- Holds a rubber curtain against the front wall of a mower deck, over the opening where the grass enters.
- Curtain: 680 mm wide, 6 mm thick. Its top edge is 18 mm above the bolt line.
- Wall behind it: 3 mm steel.
- Five M6 bolts in a row, 155 mm apart, the middle one on the centreline.
- The rubber must stay flat between the bolts and not tear out at them while tall grass drags on it, with about 200 N over the whole width.
- Wet grass, sap, stones; people brush past it.
- 300 a year.

Bolt heads alone would pull through soft rubber, so the clamp has to spread their force along the whole edge. A flat bar shape does that: 670 × 30 × 4 mm in S235.

It stops 5 mm short of the curtain at each end and 3 mm below its top edge, so that rubber rather than steel forms the outer edge. The 30 mm height puts 15 mm of grip above and below the bolts.

The drag of 200 N is 0.3 N/mm. Over the 155 mm between bolts it bends the strip with about 0.7 N m, or 9 MPa, so 4 mm stays flat with plenty to spare.

Laser cutting gives the outline, the 4 mm corner radii and five 6.6 mm holes in one step, with no tool to pay for. The edges are broken on both faces, because hands meet them, and the strip is powder coated.

CAD program (build123d, mm):

```python
"""Curtain strip, drawn lying flat: x = 0 is the centreline, y points up, and the bolt line is at y = 156.

The edges are drawn sharp; they are broken by 0.3 before coating.
"""

import math
from build123d import *

CLEAR = {3: 3.2, 4: 4.2, 5: 5.5, 6: 6.6, 8: 9, 10: 11, 12: 13}  # holes for screws and rivets
STRIP_T = 4
CURTAIN_HALF = 340
CURTAIN_BOLT_Z = 156
CURTAIN_BOLTS = [k * 155 for k in range(-2, 3)]


def outline(points, plane=Plane.XY):
    """A closed sketch through (x, y) or (x, y, corner radius)."""
    corners = []
    for before, here, after in zip([points[-1], *points], points, [*points[1:], points[0]]):
        p, radius = Vector(here[:2]), here[2] if len(here) > 2 else 0
        a, b = (Vector(before[:2]) - p).normalized(), (Vector(after[:2]) - p).normalized()
        half = math.radians(a.get_angle(b)) / 2
        reach = radius / math.tan(half)
        corners.append((p + a * reach, p + (a + b).normalized() * (radius / math.sin(half) - radius), p + b * reach) if radius else (p, None, p))
    with BuildSketch(plane) as sketch:
        with BuildLine():
            for (start, middle, end), following in zip(corners, [*corners[1:], corners[0]]):
                if middle is not None:
                    ThreePointArc(start, middle, end)
                if (following[0] - end).length > 1e-6:
                    Line(end, following[0])
        make_face()
    return sketch.sketch


def holes(points, diameter, plane=Plane.XY):
    with BuildSketch(plane) as sketch:
        with Locations(*points):
            Circle(diameter / 2)
    return sketch.sketch


def block(x, y, z, radius=0):
    """A box between two values on each axis, with round upright edges."""
    with BuildPart() as part:
        extrude(outline([(x[i], y[j], radius) for i, j in ((0, 0), (1, 0), (1, 1), (0, 1))], Plane.XY.offset(z[0])), z[1] - z[0])
    return part.part


def curtain_holes(plane):
    return holes([(x, CURTAIN_BOLT_Z) for x in CURTAIN_BOLTS], CLEAR[6], plane)


with BuildPart() as part:
    add(block((5 - CURTAIN_HALF, CURTAIN_HALF - 5), (CURTAIN_BOLT_Z - 15, CURTAIN_BOLT_Z + 15), (0, STRIP_T), 4))
    extrude(curtain_holes(Plane.XY), STRIP_T, mode=Mode.SUBTRACT)

result = part.part
```
